- Keeps a 7 kg battery from rattling under the metal strap that holds it down in a mobile robot.
- The battery's top is flat, 304 mm across and 81 mm fore and aft.
- The strap is 36 mm wide, runs across the middle and lies 2 mm above the battery.
- Webbing handles and two plugs stand on the battery from 20 mm either side of the strap's centre line.
- It should stay with the strap when the battery is changed.
- Floor steps of 3 mm shake it; braking reaches 1.5 m/s² with the robot loaded, and about 2.5 m/s² empty, where the tyres slip.
- 120 a year.

The gap is 2 mm, and both battery and strap vary a little. A soft strip thicker than the gap takes that up, so I use 3 mm foam, squeezed by a third when the strap is screwed down.

It is 280 mm long and spreads the pressure over nearly the whole width of the battery, ending 12 mm short of each edge. At 32 mm wide it stays 2 mm inside the strap's edges and 4 mm clear of handles and plugs.

The strip is cut by laser from sheet, which needs no die for 120 pieces. Its corners are rounded to 4 mm so that they do not peel, as the pad is glued under the strap and comes away with it.

CAD program (CadQuery, mm):

```python
"""Battery pad."""

import cadquery as cq

thickness = 3

result = (
    cq.Workplane("XY")
    .rect(32, 280)
    .extrude(thickness)
    .edges("|Z")
    .fillet(4)
)
```
